- Closes the filling hole of a small water tank that slides in and out of a household robot. The user opens it with wet fingers, about once a day for three years.
- Datum: centre of the hole, on the floor of the recess round it.
- Hole: 13.0 mm, with a plain wall that ends 2.6 mm below the datum. The tank is open beneath.
- Recess: 1.6 mm deep and 17.4 mm wide with round ends. It extends from the hole to a second centre 12.4 mm to one side.
- Finger scoop: a 14 mm hollow, 4 mm deep, centred 22.6 mm out on about the same side.
- The robot's shell passes 0.3 mm above the tank, so nothing may stand proud of the recess.
- A pump draws water from the closed tank, and air must replace it.
- 200,000 a year.

Silicone suits a seal that is stretched a thousand times and stays wet: it keeps its spring and does not go sticky. The plug is pressed in one piece, and its bead strips out of the mould.

A hollow skirt, 13.5 mm across with a 1.65 mm wall, is squeezed by 0.25 mm all round in the hole and makes the seal. Below the wall a bead of 14.2 mm springs out and holds it. The skirt tapers to 12.2 mm at its foot, so it finds the hole by itself. The bead's upper side slopes too, so a pull brings it out.

The cap fills the recess with 0.2 mm of room and is 1.5 mm thick, 0.1 mm below the tank's top, so it cannot catch on the shell. Its long end is the tab. It reaches over the edge of the scoop, where a fingertip gets under it and peels the plug out.

A 1 mm hole through the cap lets air in. It also drips if the full tank is turned over.

The model, in CadQuery:

```python
"""Fill plug. Peeled out by its tab. Its ramped bead springs out under the tank's top, and a pinhole lets air in.

Drawn where it sits in the robot, z up: the brief's datum lies at (-46, -124, 36)."""

import math
import cadquery as cq


def bearing(a, b):
    return math.degrees(math.atan2(b[1] - a[1], b[0] - a[0]))


TANK_Z = (7.7, 35)
TANK_T = 2.6
TANK_TOP = TANK_Z[1] + TANK_T
FILL_AT = (-46, -124)
FILL_D = 13
FILL_TAB = (-58, -121)


def slot(a, b, width, z):
    return (
        cq.Workplane("XY", origin=((a[0] + b[0]) / 2, (a[1] + b[1]) / 2, z))
        .slot2D(math.dist(a, b) + width, width, bearing(a, b))
    )


def turned(profile, at):
    """A body of revolution about an upright axis, from points (r, z)."""
    return (
        cq.Workplane("XZ", origin=(*at, 0))
        .polyline(profile).close()
        .revolve(360, (0, 0, 0), (0, 1, 0))
    )


def fill_recess(z, more=0):
    return slot(FILL_AT, FILL_TAB, FILL_D + 4 + 2 * more, z)


r, neck = FILL_D / 2, TANK_Z[1] - 1.6
plug = fill_recess(TANK_TOP - 1.6).extrude(1.5)
plug = plug.union(turned([(r - 1.4, neck - 2.8), (r - 0.4, neck - 2.8), (r + 0.6, neck - 1.1), (r + 0.6, neck - 0.6), (r + 0.25, neck), (r + 0.25, TANK_TOP - 1.6), (r - 1.4, TANK_TOP - 1.6)], FILL_AT))
plug = plug.cut(cq.Workplane("XY", origin=(*FILL_AT, TANK_TOP - 2)).circle(1 / 2).extrude(2))

result = plug
```
